A fixed housing between a robot's elbow and its rolling forearm holds the roll drive.

Levels in mm along the forearm from the elbow's axis; 0° is toward the motor.
- Elbow: face at 124, 186 across; M6 at radius 66, ±45, ±75, ±105, ±165°; 6 mm pins at radius 75, 120° and 300°. Opening: radius 41.5, and 77 high out to 82.5 at 0°.
- Motor: 60 square, face at 98, 51 off axis; pilot 50, four M5 on 70. Pinion 45 across, ending with its screw at 134.5.
- Centre gear: 63 across, with its screws from 112.5 to 128.5.
- Reducer: seat at 168, body 115 back to 135.5, twelve M5 on 132.
- Cable sleeve: 30, pressed in, 98 to 110.
- Bearing housing: bore 150, joint at 152; twelve M4 on 170 from 15°; 4 mm pin at radius 86, 180°.
- Grease in and out, M12 × 1.5.
- Peak bending 1,100 N m; IP54; 300 a year.

Most faces here are round and share one axis, so I turn the housing from 6061 bar and mill only what lies off centre. A casting would need nearly all of its surface machined anyway.

Behind the joint face, a boss reaches back into the elbow: a round of 40 mm radius for the centre gear, and a 60 mm wide pad for the motor. Both clear the opening by at least 1.5 mm. The gear runs in a 70 mm room. A 50 mm pocket for the pinion breaks into it, so the teeth meet.

The M6 heads are sunk to level 142, under the reducer's flange. Their angles fall midway between the reducer's M5 threads on the same radius. With the bending in its worst direction, the hardest-pulled M6 sees about 4.8 kN.

The nose is 149.85 mm across, 0.15 under the bearing housing's bore, so it doesn't force that housing's position. Grease ports at 90° and 270° enter at level 135.

The model, in CadQuery:

```python
"""Roll housing."""

import math
import cadquery as cq

EDGE = 0.5  # chamfer on the turned section's edges; a milled bore's lead-in is twice this
JIG_POINT = 0.3  # height of a 118 degree drill point, in diameters
PRESS = 0.02  # a pressed pin's hole is reamed so much under, and the pin is set in retaining compound
PITCH = {3: 0.5, 4: 0.7, 5: 0.8, 6: 1, 8: 1.25, 10: 1.5, 12: 1.75, 16: 2, 20: 2.5}
TAP_DRILL = {3: 2.5, 4: 3.3, 5: 4.2, 6: 5, 8: 6.8, 10: 8.5, 12: 10.2, 16: 14, 20: 17.5}
CLEARANCE = {3: 3.4, 4: 4.5, 5: 5.5, 6: 6.6, 8: 9, 10: 11, 12: 13.5, 16: 18}
FROM_ABOVE, FROM_BELOW = 1, -1


def polar(r, angle, centre=(0, 0)):
    return (centre[0] + r * math.cos(math.radians(angle)), centre[1] + r * math.sin(math.radians(angle)))


def ring(pcd, count, start=0, centre=(0, 0)):
    return [polar(pcd / 2, start + k * 360 / count, centre) for k in range(count)]


MOTOR_SIDE, MOTOR_PILOT = 60, 50
REDUCER_4_BODY, REDUCER_4_DEPTH = 115, 32.5
STAGE_4_CENTRES = 1.5 * (28 + 40) / 2  # module, teeth of pinion and wheel
SLEEVE_4_D = 30
GREASE_PLUG = (12, 1.5, 10)  # DIN 906 M12 x 1.5
NECK_R = 93
NECK_FACE = 124
MOTOR_4_SEAT, ROLL_FLOOR, ROLL_PORT_LEVEL, ROLL_SHOULDER, REDUCER_4_SEAT = 98, 110, 135, 152, 168  # along the forearm from the elbow's axis
MOTOR_4_AT = (STAGE_4_CENTRES, 0)
GEAR_ROOM_4, ROLL_BOSS = 70, (40, 7, 12)  # the boss takes gears and motor back into the neck: radius, corner, blend
ROLL_SCREWS, ROLL_SCREW_SEAT = [polar(66, way * a) for a in (45, 75, 105, 165) for way in (1, -1)], 142
ROLL_DOWELS, ROLL_DOWEL = ring(150, 2, 120), (6, 16)
BEARING_4_OD = 150
BELL_PLAY = 0.15  # round the roll housing's nose, so that the outer ring alone centres the bearing housing
BELL_SCREWS = ring(170, 12, 15)
BELL_DOWELS, BELL_DOWEL = ring(172, 1, 180), (4, 12)


def drilled(points, z, way, d, depth):
    """Like holes that enter the level z, from above or below."""
    return (
        cq.Workplane("XY", origin=(0, 0, z + way * 0.5))
        .pushPoints(points)
        .circle(d / 2)
        .extrude(-way * (depth + 0.5))
    )


def tapped(points, z, way, m, depth):
    """Threads to the depth, on core holes that run three pitches deeper."""
    core = drilled(points, z, way, TAP_DRILL[m], depth + 3 * PITCH[m])
    return core.union(drilled(points, z, way, m, depth))


def spun(points, at=(0, 0)):
    """A solid of revolution about Z from corners (radius, level)."""
    return cq.Workplane("XZ", origin=(*at, 0)).polyline(points).close().revolve(360, (0, 0, 0), (0, 1, 0))


def roll_boss():
    """A round for the gear, and a pad for the motor."""
    (r, corner, blend), reach = ROLL_BOSS, MOTOR_4_AT[0] + MOTOR_SIDE / 2
    height = NECK_FACE - MOTOR_4_SEAT
    pad = (
        cq.Workplane("XY", origin=(reach / 2, 0, MOTOR_4_SEAT))
        .rect(reach, MOTOR_SIDE)
        .extrude(height)
        .edges("|Z")
        .fillet(corner)
    )
    return (
        cq.Workplane("XY", origin=(0, 0, MOTOR_4_SEAT))
        .circle(r)
        .extrude(height)
        .union(pad)
        .edges("|Z")
        .edges("<X")
        .fillet(blend)
    )


def grease_port():
    """A passage and a plug's thread, along Y."""
    d, pitch, length = GREASE_PLUG
    core = d - pitch
    thread_end = NECK_R + 2 - (length + 6)
    end = REDUCER_4_BODY / 2 - 6
    return (
        cq.Workplane("XY", origin=(0, 0, ROLL_PORT_LEVEL))
        .polyline([
            (0, end - JIG_POINT * core),
            (core / 2, end),
            (core / 2, thread_end),
            (d / 2, thread_end),
            (d / 2, NECK_R + 2.5),
            (0, NECK_R + 2.5),
        ])
        .close()
        .revolve(360, (0, 0, 0), (0, 1, 0))
    )


# the turned section, with broken edges
nose_r = (BEARING_4_OD - BELL_PLAY) / 2
sleeve_r, gear_r, body_r = SLEEVE_4_D / 2, GEAR_ROOM_4 / 2, REDUCER_4_BODY / 2
gear_top = REDUCER_4_SEAT - REDUCER_4_DEPTH - 2
part = spun([
    (NECK_R - EDGE, MOTOR_4_SEAT),
    (NECK_R, MOTOR_4_SEAT + EDGE),
    (NECK_R, ROLL_SHOULDER - EDGE),
    (NECK_R - EDGE, ROLL_SHOULDER),
    (nose_r, ROLL_SHOULDER),
    (nose_r, REDUCER_4_SEAT - EDGE),
    (nose_r - EDGE, REDUCER_4_SEAT),
    (body_r + EDGE, REDUCER_4_SEAT),
    (body_r, REDUCER_4_SEAT - EDGE),
    (body_r, gear_top),
    (gear_r + EDGE, gear_top),
    (gear_r, gear_top - EDGE),
    (gear_r, ROLL_FLOOR),
    (sleeve_r + EDGE, ROLL_FLOOR),
    (sleeve_r, ROLL_FLOOR - EDGE),
    (sleeve_r, MOTOR_4_SEAT + EDGE),
    (sleeve_r + EDGE, MOTOR_4_SEAT),
])

# the neck's face, round the boss
part = part.cut(
    cq.Workplane("XY", origin=(0, 0, MOTOR_4_SEAT))
    .circle(NECK_R + 1)
    .extrude(NECK_FACE - MOTOR_4_SEAT)
    .cut(roll_boss())
)

# the pinion's pocket with its lead-in
pocket_r, pocket_end = MOTOR_PILOT / 2, REDUCER_4_SEAT - REDUCER_4_DEPTH + 0.5
part = part.cut(spun([
    (0, pocket_end),
    (pocket_r, pocket_end),
    (pocket_r, MOTOR_4_SEAT + 2 * EDGE),
    (pocket_r + 2 * EDGE, MOTOR_4_SEAT),
    (pocket_r + 2 * EDGE, MOTOR_4_SEAT - 0.5),
    (0, MOTOR_4_SEAT - 0.5),
], MOTOR_4_AT))

# reducer
part = part.cut(tapped(ring(132, 12), REDUCER_4_SEAT, FROM_ABOVE, 5, 13))

# neck
part = part.cut(drilled(ROLL_SCREWS, REDUCER_4_SEAT, FROM_ABOVE, CLEARANCE[6], REDUCER_4_SEAT - NECK_FACE + 0.5))
part = part.cut(drilled(ROLL_SCREWS, REDUCER_4_SEAT, FROM_ABOVE, 11, REDUCER_4_SEAT - ROLL_SCREW_SEAT))

# motor
part = part.cut(tapped(ring(70, 4, 45, MOTOR_4_AT), MOTOR_4_SEAT, FROM_BELOW, 5, 7.5))

# dowels, reamed
part = part.cut(drilled(ROLL_DOWELS, NECK_FACE, FROM_BELOW, ROLL_DOWEL[0], ROLL_DOWEL[1] / 2 + 2))

# bell
part = part.cut(tapped(BELL_SCREWS, ROLL_SHOULDER, FROM_ABOVE, 4, 11))
part = part.cut(drilled(BELL_DOWELS, ROLL_SHOULDER, FROM_ABOVE, BELL_DOWEL[0] - PRESS, BELL_DOWEL[1] / 2 + 1))

# grease ports
port = grease_port()
part = part.cut(port).cut(port.mirror("XZ"))

result = part
```
